One 7 mm motor lead runs through the hollow reducer of a robot's wrist joint, and the reducer's input shaft, bore 19, spins at up to 5,600 rpm around it. Keep the lead off that shaft.

Zero is the reducer's output face. The spinning parts reach 65.5 mm from there toward the belt side, and the lead turns away in a cover some 97 mm out. The wrist body bolts against the output face and has a recess there, Ø32 and 1.5 deep, around the axis; the output's own bore is about 25. The part should stand still with the wrist. A 14 mm cable coupling must pass through it when the wrist comes off. The lead twists with every bend of the joint. There is no room for screws. We build 800 robots a year, with one of these in each.

Two diameters leave little choice: a 14 mm coupling inside and a 19 mm spinning bore outside. I take a 15 mm bore and 17.5 mm outside. That is a 1.25 mm wall with 0.75 mm of air to the shaft, so it has to be metal and straight. 6061-T6 turned from bar gives both, in one piece with its collar.

The collar is 31.96 mm across and 1.40 to 1.45 mm thick, drawn at 1.425. It lies in the wrist's recess and is shut in when the wrist is bolted to the reducer, so it needs no screws. It is thinner than the recess is deep, because a collar of the full 1.5 mm that came out a few hundredths thicker would hold the wrist off the reducer. In a 1.5 mm recess that leaves 0.1 mm of play at most, which lets the tube lean by 0.2 mm at the shaft's far end, out of 0.75 mm of air. But nothing then grips the collar, and the tube could turn and rattle, where it should stand still with the wrist. So the collar is also bonded into the recess, with a little retaining compound round its rim, before the wrist is bolted on.

The tube reaches 68 mm from the output face, 2.5 mm past the last spinning part. Both ends of the bore have polished radii, 0.6 and 0.8 mm, because the lead twists and bends over them. A chamfer of the same size would still leave two edges in the metal, which would chafe a moving lead.

The part in FreeCAD (millimetres):

```python
"""J5 cable tube, drawn along Y: the reducer's output face, the brief's zero, lies at y = 30, and the belt side is toward +Y."""

import FreeCAD as App
import Part
from FreeCAD import Vector

SLIP = 0.04

J5_REDUCER_OUTPUT = (54, 20)  # diameter, level of its face
J5_SEAT = 50
J5_OUTPUT = J5_SEAT - J5_REDUCER_OUTPUT[1]
J5_TUBE, J5_COLLAR = (17.5, 15, 98), (32, J5_OUTPUT - 1.5)  # keeps the motor lead off the spinning shaft: outside, bore, end; its collar is shut in between reducer and wrist
COLLAR_PLAY = 0.075  # +-0.025: the collar is so much thinner than its recess, lest it hold the wrist off the reducer; retaining compound round its rim keeps it still
MOUTHS = (0.8, 0.6)  # polished radii of the bore, at the collar and at the far end: the lead twists and bends over them


def cylinder(diameter, start, end):
    """A cylinder along Y between two levels."""
    return Part.makeCylinder(diameter / 2, end - start, Vector(0, start, 0), Vector(0, 1, 0))


def rim(shape, diameter, level):
    """The circular edges of this diameter at a level along Y."""
    return [e for e in shape.Edges
            if isinstance(e.Curve, Part.Circle)
            and abs(e.Curve.Radius - diameter / 2) < 1e-4
            and abs(e.CenterOfMass.y - level) < 1e-4]


def make_j5_cable_tube():
    outside, bore, end = J5_TUBE
    collar, start = J5_COLLAR[0] - SLIP, J5_COLLAR[1]
    tube = cylinder(collar, start, J5_OUTPUT - COLLAR_PLAY).fuse(cylinder(outside, start, end))
    tube = tube.cut(cylinder(bore, start, end)).removeSplitter()
    tube = tube.makeChamfer(0.3, rim(tube, collar, start) + rim(tube, outside, end))
    for level, radius in zip((start, end), MOUTHS):
        tube = tube.makeFillet(radius, rim(tube, bore, level))
    return tube


result = make_j5_cable_tube()
Part.show(result)
```
